A bottle holder is screwed to the thin plastic deck of a survey boat. Something under the deck must take its screws and spread their pull.

- Deck sheet: 2.3 mm, flat underneath for 50 mm all round the holder's middle.
- Three M4 screws come down on a 25 mm radius, the first straight forward, the others 120 degrees apart. They reach 4.7 mm below the sheet.
- Pull: up to 40 N on one screw, when the loaded bottle is knocked sideways.
- Nobody can reach under the deck once it is closed.
- Damp, salty air. 25 a year.

Since no hand can hold a nut, the threads must be in the piece itself, and one plate for all three keeps them in line with each other. The plate is glued under the sheet, its threads in line with the sheet's holes, before the deck is closed; loose, it would drop into the hull whenever the screws are out. Aluminium 5052 stands the damp and is laser-cut, drilled and tapped M4.

It is 5 mm thick: the screws' 4.7 mm gives over six turns of thread, and their ends stay inside. At 40 N a screw the thread is hardly loaded; what needs care is the 2.3 mm sheet, so the plate bears on it over a broad area.

The outline is a triangle through the screws with a 9 mm radius round each. A 27 mm hole in the middle takes out metal that carries nothing, and leaves 8 mm at the narrowest point of each side.

The part in FreeCAD (millimetres):

```python
"""Cup backing."""

import math

import FreeCAD as App
import Part
from FreeCAD import Vector

Z = Vector(0, 0, 1)
BACKING_T = 5
CUP_SCREW_R = 25


def circle_of(radius, count):
    angles = [math.radians(i * 360 / count) for i in range(count)]
    return [Vector(radius * math.cos(a), radius * math.sin(a), 0) for a in angles]


CUP_SCREWS = circle_of(CUP_SCREW_R, 3)


def drill(shape, d, start, way, depth):
    return shape.cut(Part.makeCylinder(d / 2, depth, start, way))


def rounded_polygon(points, radius):
    """A face around counterclockwise points, grown by radius with round corners."""
    edges = []
    for i, point in enumerate(points):
        before = points[i - 1]
        after = points[(i + 1) % len(points)]
        n1 = (point - before).cross(Z).normalize()
        n2 = (after - point).cross(Z).normalize()
        middle = (n1 + n2).normalize()
        corner = Part.Arc(point + n1 * radius, point + middle * radius, point + n2 * radius)
        side = Part.LineSegment(point + n2 * radius, after + n2 * radius)
        edges += [corner.toShape(), side.toShape()]
    return Part.Face(Part.Wire(edges))


outline = rounded_polygon(CUP_SCREWS, 9)
holes = CUP_SCREWS
d = 4

plate = outline.extrude(Z * BACKING_T)
plate = plate.cut(Part.makeCylinder(13.5, BACKING_T))
for hole in holes:
    plate = drill(plate, d, hole, Z, BACKING_T)

result = plate
Part.show(result)
```
